Bolts pass right through the hollow tip of a gripping finger and would crush it when tightened. Design what supports them inside.

The finger is 50 mm square steel tube with a 4 mm wall. Each M8 bolt crosses it from face to face, square to the tube, and clamps a rubber belt and its cover plate on one face against a nut and washer on the other. Bolts are 40 mm apart. The holes in the tube can be drilled to suit your part, which may be welded in. Both faces must stay flat, since belt and washer lie on them.

One bolt clamps with up to 16 kN. The finger gets wet and is painted before the belt goes on. Four bolts per machine make 2,400 a year.

The bolt's force has to pass from face to face without going through the tube's thin walls. A sleeve round the bolt carries it straight across.

I saw it from steel tube, 14 mm outside and 9 mm inside, which gives an M8 bolt 1 mm of clearance. The section is 90 mm², so 16 kN makes 177 MPa, half the yield of S355.

The length is 50 mm, equal to the finger's width. The sleeve passes through both walls and ends flush, so the washer bears on it directly. The belt is soft and spreads its push over the face, which hands part of it to the sleeve through the weld. It is welded in at the holes, which closes them against water and keeps the sleeve in place when the belt is changed.

In plain holes that weld has no room: on flush ends the bead stands proud under belt and washer, and grinding it off takes most of the weld away. So I ask the finger's designer to countersink the tube's holes from outside, at 90° to 20 mm across, 3 mm deep. The last 1 mm of wall still centres the sleeve, and the bead fills the countersink and is ground flush. That leaves 132 mm² of weld round the sleeve, so even the whole 16 kN makes only 121 MPa of shear.

The holes are 14 mm, and 20 mm across their countersinks, which at 40 mm spacing still leaves 20 mm of whole wall between them. The sleeve itself needs no machining after the saw.

CAD program (CadQuery, mm):

```python
"""Small sleeve."""

import cadquery as cq

inside = 9
outside = 14
width = 50

result = cq.Workplane("XY").circle(outside / 2).circle(inside / 2).extrude(width)
```
